When a 7 kg electronics rack slides about 800 mm into a coated hull, its metal rear plate must not touch the 139 mm bore. Four of these parts, at -60, 35, 145 and 240 degrees from the right-hand side, keep it clear. The plate is 136 mm across and 4 mm thick and goes in first. At each place it has a notch 12.6 mm wide, open outward from 63.7 mm radius, and an M3 thread at 58 mm radius. The bore has steps and cones near its mouth that the part must climb: it narrows there from 143.5 mm to 141 mm, and then to 139 mm. If the rear plate carried the whole rack, each of the two lower parts would bear 40 N. Forty are needed a year, for a dry space.

Nylon slides on the coated bore without scratching it. The stepped shape is small and needs no tool if it is printed in nylon powder, lying on its side, and tumbled smooth.

The body is 12 mm wide and stands in the plate's notch with 0.3 mm of play on each side. The screw holds it, and the notch keeps it from turning about the screw. A 4 mm foot lies on the plate's leading face and has a 3.4 mm hole for the screw.

The sliding face is rounded to 69 mm radius. It stands 1 mm proud of the plate and 0.5 mm clear of the bore. About 10 mm of its length is level, which makes some 120 mm². But the bore's radius is 0.5 mm larger, so a new lower part bears on its lower edge, while its upper edge stands 0.05 mm off. Even on a strip 0.5 mm wide, 40 N makes only 8 MPa, and the nylon stands some 45 MPa. The pressure falls toward 0.33 MPa as the face wears to the bore.

A long ramp leads the way in. It drops to 65 mm radius, 14 mm ahead of the plate's leading face, so the part rides up steps instead of catching on them. When the rack is drawn out, the steps lead down, and a short ramp behind only keeps a sharp corner off the coating.

The model, in build123d:

```python
"""Rack runner. It lies in a notch of the rear plate.

The origin is the centre of the plate's leading face. x runs outward through the middle of the runner,
and the long ramp points to -z, the way the rack goes in.
"""

from build123d import *

CLEAR = {2.5: 2.9, 3: 3.4, 4: 4.5, 5: 5.5, 10: 10.2}  # clearance holes
RACK_RING_T = 4
RUNNER_R = 69
RUNNER_W = 12
RUNNER_SEAT = 64
RUNNER_SCREW_R = 58
RUNNER_T, RUNNER_NOSE, RUNNER_TAIL = 4, 14, 8


def section(*points):
    """A profile through (radius, z) points, in the XZ plane."""
    with BuildSketch(Plane.XZ) as sketch:
        Polygon(*points, align=None)
    return sketch.sketch


heel, back = 2 * RUNNER_SCREW_R - RUNNER_SEAT + 2, RUNNER_SEAT - 2
with BuildPart() as runner:
    extrude(section((heel, 0), (RUNNER_SEAT, 0), (RUNNER_SEAT, RUNNER_TAIL), (RUNNER_R - 2, RUNNER_TAIL), (RUNNER_R + 0.5, RACK_RING_T), (RUNNER_R + 0.5, -RUNNER_T),
                    (RUNNER_SEAT + 1, -RUNNER_NOSE), (back, -RUNNER_NOSE), (back, -RUNNER_T), (heel, -RUNNER_T)), RUNNER_W / 2, both=True)
    Cylinder(RUNNER_R, 3 * RUNNER_NOSE, rotation=(0, 0, 180), mode=Mode.INTERSECT)
    with Locations((RUNNER_SCREW_R, 0, 0)):
        Hole(CLEAR[3] / 2, RUNNER_T)

result = runner.part
```
